Four laser heads, 70 N together, run along this beam on a moving gantry. Heights are from its end seats, depths from its front face. It rests on a plate at each end, from 964 mm off mid-length outward, with M6 threads at 975 and 1,045 mm, 48 mm deep; bearing blocks begin at 1,066 mm, but a large pulley on the right one reaches in to 1,061 mm. A jack screw in the left one pushes on the beam's end, 39 mm deep and 16 mm high, to tighten the heads' belt. The plates ride on rails 2,012 mm apart.

It carries a size 15 profile rail of 26 N, 1,892 mm long, M4 screws every 60 mm, 48 mm deep and 20 mm high. A 15 mm belt, centred 14.5 mm deep, runs above it and returns 16 mm high; a belt clamp passes 41.4 mm high, its screw tips 41 mm. The heads' carriages pass 1 mm in front of the beam. A cable tray of 29 N hangs at the rear, on five M4 screws 450 mm apart and 28 mm high. End stops follow the rail's ends, each on M5 screws at 961 and 989 mm, 48 mm deep, and a switch stands on top at the right, on M3 screws at 960 and 970 mm, 78 mm deep. Weight matters, since the beam accelerates at 3 m/s². Sag moves the laser's focus: light up to 12 mm wide enters lenses of 50.8 mm focal length, whose height is set by hand. Sixty a year.

Rail seat, belt channel and tray face all run the full length, which suits an extrusion. At 60 a year, 2,120 mm each, about 127 m of profile repays a die, and the only work left is sawing, jig drilling, tapping and anodising.

The section is 90 mm deep and 40 mm high, 1.4 mm under the passing clamp and 1 mm under its screw tips. The rail lies in a trough, on a 6 mm web that holds the M4 threads. The hollow in front, 23 mm wide inside, takes the belt's return run. The rear wall is 4 mm, for the tray's threads.

The end screws pass through the 3 mm sole; 14 mm holes above let the driver in. The right end stops 1.2 mm short of the large pulley, so the length is held to ±0.5 mm.

It weighs 3 kg a metre. The heads at mid-span bend it by 70 × 2,012³ / (48 × 70,000 × 190,000) = 0.9 mm, counting no help from the rail, and its own 60 N, with the rail's 26 N and the tray's 29 N, adds 5 × 115 × 2,012³ / (384 × 70,000 × 190,000) = 0.9 mm, 1.8 mm in all. That is the price of a low, light beam. Each focus must therefore be set 0.9 mm high with its head at the beam's end, so that it is never more than 0.9 mm off. The light is then at worst about 0.9 × 12 / 50.8 = 0.2 mm wide at the cloth, which still cuts it.

CAD program (CadQuery, mm):

```python
"""Gantry beam. x = 0 is its mid-length, y = 0 its front face; its end seats lie at z = 938."""

import cadquery as cq

CLEAR = {3: 3.4, 4: 4.5, 5: 5.5, 6: 6.6, 8: 9, 14: 15}  # clearance holes


def grid(us, vs):
    return [(u, v) for u in us for v in vs]


def row(count, pitch, middle=0):
    return [middle + (k - (count - 1) / 2) * pitch for k in range(count)]


def both_sides(points):
    return [(-u, *rest) for u, *rest in reversed(points)] + list(points)


SEAM_Z = 840
RAIL_PITCH = 60
BLOCK_TOP = 28
BUFFER_LENGTH = 15
STOP_SCREWS = grid((14, 42), [0])
SENSOR_HOLES = grid((-10, 0), [0])
Y_BEAM = (80, 60)
Y_TOP = SEAM_Z + Y_BEAM[1]
DRIVER_HOLE = 14
END_LOW = Y_TOP + BLOCK_TOP
END_PLATE = 10
BEAM_X, BEAM_DEPTH, BEAM_LOW, BEAM_TOP, BEAM_FLOOR = 1060, 90, END_LOW + END_PLATE, 978, 958
BEAM_OUTLINE = [(0, BEAM_LOW), (BEAM_DEPTH, BEAM_LOW), (BEAM_DEPTH, BEAM_TOP), (67, BEAM_TOP), (67, BEAM_FLOOR), (29, BEAM_FLOOR), (29, BEAM_TOP), (0, BEAM_TOP)]
BEAM_SOLE = BEAM_LOW + 3
BEAM_VOIDS = [(3, 26, BEAM_SOLE, 975), (29, 67, BEAM_SOLE, 952), (70, 86, BEAM_SOLE, 974)]
X_RAIL_V = 48
X_RAIL_LENGTH = 1892
X_REACH = 900
BEAM_BOLTS = grid((975, 1045), [X_RAIL_V])
X_SENSOR_AT = (960, 78)
TRAY_SCREWS = grid(row(5, 450), [966])
CARRIAGE_HALF = 32
X_STOP = X_REACH + CARRIAGE_HALF + BUFFER_LENGTH


def drill(d, points, start, end):
    """Upright holes between two heights."""
    return cq.Workplane("XY", origin=(0, 0, start)).pushPoints(points).circle(d / 2).extrude(end - start)


def rail_holes(length, middle=0):
    return row(int((length - 12) // RAIL_PITCH) + 1, RAIL_PITCH, middle)


piece = cq.Workplane("YZ", origin=(-BEAM_X, 0, 0)).polyline(BEAM_OUTLINE).close().extrude(2 * BEAM_X)
for y0, y1, z0, z1 in BEAM_VOIDS:
    piece = piece.cut(
        cq.Workplane("YZ", origin=(-BEAM_X, 0, 0))
        .moveTo((y0 + y1) / 2, (z0 + z1) / 2)
        .rect(y1 - y0, z1 - z0)
        .extrude(2 * BEAM_X)
    )
piece = piece.edges("|X").fillet(1)

stop_screws = both_sides([(X_STOP + u, X_RAIL_V + v) for u, v in STOP_SCREWS])
sensor_holes = [(X_SENSOR_AT[0] - u, X_SENSOR_AT[1]) for u, _ in SENSOR_HOLES]
piece = (
    piece
    .cut(drill(4, grid(rail_holes(X_RAIL_LENGTH), [X_RAIL_V]), BEAM_FLOOR - 8, BEAM_FLOOR))
    .cut(drill(5, stop_screws, BEAM_FLOOR - 8, BEAM_FLOOR))
    .cut(drill(CLEAR[6], both_sides(BEAM_BOLTS), BEAM_LOW, BEAM_SOLE))
    .cut(drill(DRIVER_HOLE, both_sides(BEAM_BOLTS), BEAM_SOLE + 1, BEAM_FLOOR))
    .cut(drill(3, sensor_holes, BEAM_TOP - 8, BEAM_TOP))
    .cut(cq.Workplane("XZ", origin=(0, BEAM_DEPTH, 0)).pushPoints(TRAY_SCREWS).circle(4 / 2).extrude(8))
)

result = piece
```
